The loader keeps its bucket level through a three-cornered rocker on each arm's knee. It is built from two plates, 119.5 mm apart. Design that plate.

From the knee pin, in mm back and up, the other pins are:
- levelling arm: 140, 135
- bucket cylinder: −80, 245

All three pins sit in bosses with 54 mm spigots. Each pin is kept from turning by a tab whose M12 screw stands 95 mm from the pin's centre, somewhere on the plate. Only one plate of each pair takes the tabs.

At 200 bar and with the bucket level, the cylinder loads its pin with 107 kN, the levelling arm with 162 kN and the knee with 138 kN. Each plate takes half. Quantity: 800 a year, working in dirt and rain.

The worst corner is the levelling arm's, with 81 kN per plate. In 12.7 mm S355 the boss bears on the plate with 81,000 / (54 × 12.7) = 118 MPa, so that thickness is enough.

The plate is laser-cut. Its outline runs round the three pins with radii of 47 to 50 mm, and the front edge is hollowed between the knee and cylinder pins. Boss holes are 54.3 mm, so the spigots drop in and locate themselves for welding.

The tab screws' 13.5 mm holes all point inward from their pins, where there is plate already. Only the plate on the tab side uses them, but both have them. One part then fits every position, and none can be welded in on the wrong side.

A 22.5 mm hole between the pins takes a round spacer bar that ties the pair together.

The model, in FreeCAD:

```python
"""Pivot plate."""

import math
import FreeCAD as App
import Part
from FreeCAD import Vector


def polar(length, angle):
    return Vector(length * math.cos(math.radians(angle)), length * math.sin(math.radians(angle)), 0)


def slope(a, b):
    return math.degrees(math.atan2(b.y - a.y, b.x - a.x))


HEAVY = 12.7
GAP = 0.3  # round a bar that is welded into a cut hole
KNEE_PIN, TAIL_PIN, NOSE_PIN = Vector(1790, 2325, 0), Vector(1930, 2460, 0), Vector(1710, 2570, 0)
PIVOT_PINS = [(KNEE_PIN, 85), (TAIL_PIN, 170), (NOSE_PIN, -55)]
TAB_REACH = 95
BOSS_SPIGOT = 54
CLEAR = {8: 9, 10: 11, 12: 13.5, 16: 16.5}  # holes for screws and clevis pins
PIVOT_SPACER, PIVOT_SPACER_D = Vector(1808, 2530, 0), 22.225


def belt(*lobes):
    """The outline that runs anticlockwise round (centre, radius) lobes; a negative radius is a hollow."""
    following = lobes[1:] + lobes[:1]
    spans = []
    for (p, r), (q, s) in zip(lobes, following):
        out = polar(1, slope(p, q) - math.degrees(math.acos((r - s) / (q - p).Length)))
        spans.append((p + out * r, q + out * s))
    edges = []
    for (a, b), (c, _), (centre, radius) in zip(spans, spans[1:] + spans[:1], following):
        middle = centre + ((b - centre) + (c - centre)).normalize() * abs(radius)
        edges.append(Part.LineSegment(a, b).toShape())
        edges.append(Part.Arc(b, middle, c).toShape())
    return Part.Wire(edges)


def tab_holes(pins):
    return [p + polar(TAB_REACH, turn) for p, turn in pins]


def drills(points, diameter):
    return [Part.makeCylinder(diameter / 2, HEAVY, p - Vector(0, 0, HEAVY / 2)) for p in points]


outline = belt(
    (NOSE_PIN, 47),
    (Vector(1590, 2370, 0), -148),
    (KNEE_PIN + Vector(0, -15, 0), 50),
    (TAIL_PIN + Vector(10, 0, 0), 50),
)
plate = Part.Face(outline).extrude(Vector(0, 0, HEAVY))
plate.translate(Vector(0, 0, -HEAVY / 2))

holes = drills([PIVOT_SPACER], PIVOT_SPACER_D + GAP)
# the holes for the bosses of the pins, and for the screws of their tabs
holes += drills([p for p, _ in PIVOT_PINS], BOSS_SPIGOT + GAP)
holes += drills(tab_holes(PIVOT_PINS), CLEAR[12])

result = plate.cut(holes)
result.translate(KNEE_PIN * -1)
Part.show(result)
```
